After a panel gripper sets a board down, the foam on its suction bars can cling, so a crossbar pushes the board free. Two upright air cylinders drive it with 121 N each. They act through 20 mm wide links on its top face, 380 mm apart, each held by an M6 screw that comes up through the crossbar. The underside touches finished board faces up to 1,220 mm wide and must not mark them. It travels 100 mm at up to 0.5 m/s, and 80 are needed a year.

Nothing may stand proud of the underside, so the two M6 screws sit in countersinks there, 380 mm apart. The rest is a plain length of 20 × 20 mm 6061 bar, sawn, drilled and chamfered along its lower edges. Its width matches the links.

Flush screws alone don't keep the boards unmarked. Bare metal with sharp edges, arriving at 0.5 m/s, can scratch or dent a finished face. So the lower edges are broken by 0.5 mm, and self-adhesive felt, 2 mm thick, covers the whole underside. It is stuck on once the screws are in, so taking the bar off later costs a new strip of felt.

If the whole 242 N met the middle, the moment would be 242 × 380 / 4 = 23 N m. That gives 17 N/mm² and a sag of 0.3 mm, so a square of this size is stiff enough to push evenly. Aluminium keeps it at about 0.65 kg, which helps a mass that starts and stops within 100 mm.

The bar is 600 mm long and reaches 110 mm past each screw. It presses on about half of a full board's width without long, springy ends.

The model, in build123d:

```python
"""Stripper bar."""

from collections import defaultdict, namedtuple
from build123d import *

UP = (0, 0, 1)
DOWN = (0, 0, -1)
RIGHT = (1, 0, 0)
BACK = (0, 1, 0)
BASE = (Align.CENTER, Align.CENTER, Align.MIN)
CUT = Mode.SUBTRACT
Size = namedtuple("Size", "x y z")
Bore = namedtuple("Bore", "kind at way d depth pitch core", defaults=(0, 0))
CLEAR = {4: 4.5, 5: 5.5, 6: 6.6, 8: 9, 10: 11, 12: 13, 16: 18}
STRIPPER_X = 190
STRIPPER_BAR = Size(600, 20, 20)
EDGE_BREAK = 0.5  # round the underside, which is faced with 2 mm felt once the screws are in


def grid(dx, dy, nx=2, ny=2, z=0, at=(0, 0)):
    return [(at[0] + (i - (nx - 1) / 2) * dx, at[1] + (j - (ny - 1) / 2) * dy, z) for i in range(nx) for j in range(ny)]


def row(pitch, count=2, z=0, at=(0, 0)):
    return grid(pitch, 0, count, 1, z, at)


def countersunk(points, screw, depth, way=DOWN):
    return [Bore("countersink", p, way, CLEAR[screw], depth, core=2.24 * screw) for p in points]


STRIPPER_BAR_HOLES = countersunk(row(2 * STRIPPER_X), 6, STRIPPER_BAR.z, UP)


def place(origin, z=UP, x=None):
    return Plane(origin=origin, x_dir=x or (RIGHT if abs(Vector(z).X) < 0.5 else BACK), z_dir=z).location


def pegs(points, d, length, way=UP, mode=Mode.ADD):
    with Locations(*[place(p, way) for p in points]):
        Cylinder(d / 2, length, align=BASE, mode=mode)


def cut_holes(holes):
    alike = defaultdict(list)
    for hole in holes:
        alike[hole._replace(at=None)].append(hole.at)
    for hole, points in alike.items():
        pegs(points, hole.d, hole.depth, hole.way, CUT)
        if hole.kind == "tap" and hole.core:
            pegs(points, hole.d - hole.pitch, hole.core, hole.way, CUT)
        if hole.kind == "countersink":
            with Locations(*[place(p, hole.way) for p in points]):
                Cone(hole.core / 2, hole.d / 2, (hole.core - hole.d) / 2, align=BASE, mode=CUT)


size = STRIPPER_BAR
holes = STRIPPER_BAR_HOLES
corner = 0

with BuildPart() as piece:
    with BuildSketch() as outline:
        Rectangle(size[0], size[1])
        if corner:
            fillet(outline.vertices(), corner)
    extrude(amount=size[2])
    chamfer(piece.edges().group_by(Axis.Z)[0], EDGE_BREAK)
    cut_holes(holes)

result = piece.part
```
